In the welded steel frame of a laboratory console, this rail joins a front and a rear post, both 38.1 mm square, whose facing sides are 481.9 mm apart. A cross rail, 38.1 mm square, is welded to its inner side 247 mm from the front post, level with it, and brings at most 123 N, half the weight of a monitor. A cable bundle 17.7 mm thick lies on top and needs ties 282 and 362 mm from the front post, but a side panel lies flat against the outer side, flush with the posts. Four are needed a year.

The rail closes a gap between two posts, so it is a straight length of 38.1 mm square steel tube with a 1.7 mm wall, sawn square to 481.9 mm. The same width as the posts keeps the outer side flush for the panel and gives the cross rail a full face to weld to.

Strength hardly matters: 123 N near the middle gives about 15 N m, and with a section modulus near 2,800 mm³ that is about 5 MPa.

The cable ties decide the holes. A tie round the tube would lie under the panel, so each passes through the tube instead, by 6 mm holes in the top and bottom walls at 282 and 362 mm. Their edges are broken by 0.3 mm to spare the tie. The same holes vent the tube while its ends are welded shut.

CAD program (build123d, mm):

```python
"""Upper rail, drawn upright: z runs from the front post's face to the rear post, and the walls at +y and -y are its top and bottom."""

from build123d import *

TUBE, TUBE_WALL, TUBE_CORNER = 38.1, 1.7, 3
CLEAR = {2: 2.4, 2.5: 2.9, 3: 3.4, 4: 4.5, 5: 5.5, 6: 6.6}  # clearance holes by thread
LEAD_IN = 0.3
VENT = 4
TIE_HOLE = 6
HEAD_WAY = 11
RIVET_HOLE = 7
FRONT_POST_Y = 259
REAR_POST_Y = 779
TIE_PLACES = {"rail": (560, 640), "post": (1060, 940, 820, 500, 400, 300), "earth": (1420, 1000, 450), "knee": (480,)}  # holes for cable ties, where a panel lies on the tube
LOW = (Align.CENTER, Align.CENTER, Align.MIN)
X, Y, Z = Vector(1, 0, 0), Vector(0, 1, 0), Vector(0, 0, 1)


def at(origin, z=Z, x=None):
    """The place of a piece whose own z and x axes point these ways."""
    return Plane(origin=Vector(origin), z_dir=z, x_dir=x if x is not None else Y if abs(Vector(z).X) > 0.9 else X if abs(Vector(z).X) < 1e-9 else Vector(z).cross(X)).location


def holes(points, diameter, depth, way=-Z, lead_in=0):
    """Holes that enter at the points and run along the way."""
    with Locations(*[at(p, way) for p in points]):
        Cylinder(diameter / 2, depth, align=LOW, mode=Mode.SUBTRACT)
        if lead_in:
            Cone(diameter / 2 + lead_in, diameter / 2, lead_in, align=LOW, mode=Mode.SUBTRACT)


def box_section(width=TUBE, height=TUBE, wall=TUBE_WALL, corner=TUBE_CORNER):
    with BuildSketch() as section:
        RectangleRounded(width, height, corner)
        RectangleRounded(width - 2 * wall, height - 2 * wall, corner - wall, mode=Mode.SUBTRACT)
    return section.sketch


length = REAR_POST_Y - FRONT_POST_Y - TUBE
side_nuts = ()
top_nuts = ()
bolt_holes = ()
ties = [y - FRONT_POST_Y - TUBE / 2 for y in TIE_PLACES["rail"]]

with BuildPart() as tube:
    extrude(box_section(), length)
    if ties:
        for k in (-1, 1):
            holes([(0, k * TUBE / 2, z) for z in ties], TIE_HOLE, TUBE_WALL, -k * Y, LEAD_IN)
    else:
        holes([(0, -TUBE / 2, length / 2 + 12)], VENT, TUBE_WALL, Y)
    if side_nuts:
        holes([(TUBE / 2, 0, z) for z in side_nuts], RIVET_HOLE, TUBE_WALL, -X)
    if top_nuts:
        holes([(0, TUBE / 2, z) for z in top_nuts], RIVET_HOLE, TUBE_WALL, -Y)
    if bolt_holes:
        holes([(0, TUBE / 2, z) for z in bolt_holes], CLEAR[6], TUBE_WALL, -Y)
        holes([(0, -TUBE / 2, z) for z in bolt_holes], HEAD_WAY, TUBE_WALL, Y)

result = tube.part
```
